- Holds the root of a drone's arm between two body plates.
- Datum: body centre, measured out along the arm's axis, which lies midway between the plates.
- Plates: 46 mm apart, with 3.4 mm holes at 190 and 246, 17 mm to each side.
- Arm: a tube of 35 mm outside and 31 mm inside diameter. A motor loom about 9.5 mm thick runs through it. At 258 a level 3.3 mm hole crosses the tube, for a 3.2 mm blind rivet from each side, with a 5.4 mm countersunk head.
- The next fitting on the arm starts at 315.
- Inboard, a printed frame leaves a niche from 185.7 outward, 46.6 wide.
- A 9 mm wide band clamp of 37.5 mm bore closes the mouth on the tube.
- Load: 153 N upward at 695, with vibration.
- Outdoors, in fertiliser mist. 480 a year.

The load is mostly a moment: 153 x 0.449 = 69 N m at the outer holes. I take it on two flanges 56 mm apart, so lift presses the inner one onto the lower plate with 69 / 0.056 = 1.2 kN, and the outer one up against the roof. Each has four M3 screws.

The part is turned in 6061-T6. The flanges are 8 mm thick and 61 mm across, and are then milled to 46 mm flats that fit between the plates. The threads are 7.5 mm deep.

The sleeve is 39 mm outside with a 35.1 mm bore. Without help from the tube it sees about 34 MPa beside the outer flange. It runs from 186 to 294, so the tube is bonded in 105 mm deep, three diameters. A 3 mm floor with a 28 mm hole stops the tube and passes the loom.

The last 9 mm are thinned to 37.5 mm and slit for 18 mm, so the clamp can close them. Rivet holes cross at the sides, on the neutral axis for lift.

The model, in build123d:

```python
"""Root seat."""

import math
from build123d import *

Y = Vector(0, 1, 0)
Z = Vector(0, 0, 1)
SIDES = (1, -1)
PITCH = {2.5: 0.45, 3: 0.5, 4: 0.7, 5: 0.8}  # ISO 261, coarse
SLIP = 0.1  # a tube in its metal socket
TUBE_D = 35
SLEEVE_D = 39
SEAT_START, SEAT_END, SEAT_FLOOR = 186, 294, 3
SEAT_FLANGES, SEAT_FLANGE_T, SEAT_FLANGE_D, SEAT_SCREW_Y = (190, 246), 8, 61, 17
ROOT_RIVET_R = 258
RIVET_HOLE = 3.3
RIVET_HEAD = 5.4
RIVET_SUNK = 0.25
RING_D = 44
RING_BORE = 28
BAND_L = 9
BAND_BORE = 37.5
SLIT_W = 2
SLIT_L = 18
BODY_H = 46


def outline(points, plane=Plane.XY, radius=0):
    with BuildSketch(plane) as sketch:
        with BuildLine():
            Polyline(*points, close=True)
        make_face()
        if radius:
            fillet(sketch.vertices(), radius)
    return sketch.sketch


def four(x, y):
    return [(sx * x, sy * y) for sx in SIDES for sy in SIDES]


def turn_x(points, mode=Mode.ADD):
    """Revolves a profile of (diameter, x)."""
    revolve(outline([(x, d / 2) for d, x in points], Plane.XZ.rotated((180, 0, 0))), Axis.X, mode=mode)


def boss(at, along, d, length, mode=Mode.ADD):
    with Locations(Plane(at, z_dir=along)):
        Cylinder(d / 2, length, align=(Align.CENTER, Align.CENTER, Align.MIN), mode=mode)


def hole(at, along, d, depth):
    boss(at, along, d, depth, Mode.SUBTRACT)


def cross_hole(at, along, d, length):
    hole(Vector(at) - along * length / 2, along, d, length)


def tapped(at, along, size, depth):
    """A blind thread, with its core hole three pitches deeper."""
    hole(at, along, size, depth)
    hole(at, along, size - PITCH[size], depth + 3 * PITCH[size])


def facing(at, way):
    return Location(Plane(at, z_dir=way))


TUBE_SEAT = TUBE_D + SLIP


def rivet_holes(x):
    cross_hole((x, 0, 0), Y, RIVET_HOLE, RING_D)
    sink = RIVET_HEAD / 2 + RIVET_SUNK
    with Locations([facing((x, s * SLEEVE_D / 2, 0), -s * Y) for s in SIDES]):
        Cone(sink, 1, sink - 1, align=(Align.CENTER, Align.CENTER, Align.MIN), mode=Mode.SUBTRACT)


def tube_seat(mouth, floor, end):
    """The bore of a socket from its mouth: lead-in, seat, stop and cable way."""
    way = math.copysign(1, floor - mouth)
    return [(TUBE_SEAT + 0.8, mouth), (TUBE_SEAT, mouth + way * 0.4), (TUBE_SEAT, floor), (RING_BORE, floor), (RING_BORE, end)]


def sleeve_end(mouth):
    """The thin end of a socket, on which its band clamp sits."""
    step = mouth - math.copysign(BAND_L, mouth)
    return [(SLEEVE_D, step), (BAND_BORE, step), (BAND_BORE, mouth)]


def slit(mouth, up):
    with BuildSketch() as sketch, Locations((mouth, 0)):
        SlotOverall(2 * SLIT_L, SLIT_W)
    extrude(sketch.sketch, up * RING_D, mode=Mode.SUBTRACT)


SEAT_BORE = tube_seat(SEAT_END, SEAT_START + SEAT_FLOOR, SEAT_START)

with BuildPart() as part:
    turn_x([(0, SEAT_START), (SLEEVE_D, SEAT_START), *sleeve_end(SEAT_END), (0, SEAT_END)])
    for x in SEAT_FLANGES:
        with BuildSketch(Plane.YZ.offset(x)):
            Circle(SEAT_FLANGE_D / 2)
            Rectangle(BODY_H, BODY_H, mode=Mode.INTERSECT)
        extrude(amount=SEAT_FLANGE_T / 2, both=True)
        for y, up in four(SEAT_SCREW_Y, 1):
            tapped((x, y, up * BODY_H / 2), -up * Z, 3, 7.5)
    turn_x([(0, SEAT_END), *SEAT_BORE, (0, SEAT_START)], Mode.SUBTRACT)
    slit(SEAT_END, -1)
    rivet_holes(ROOT_RIVET_R)

result = part.part
```
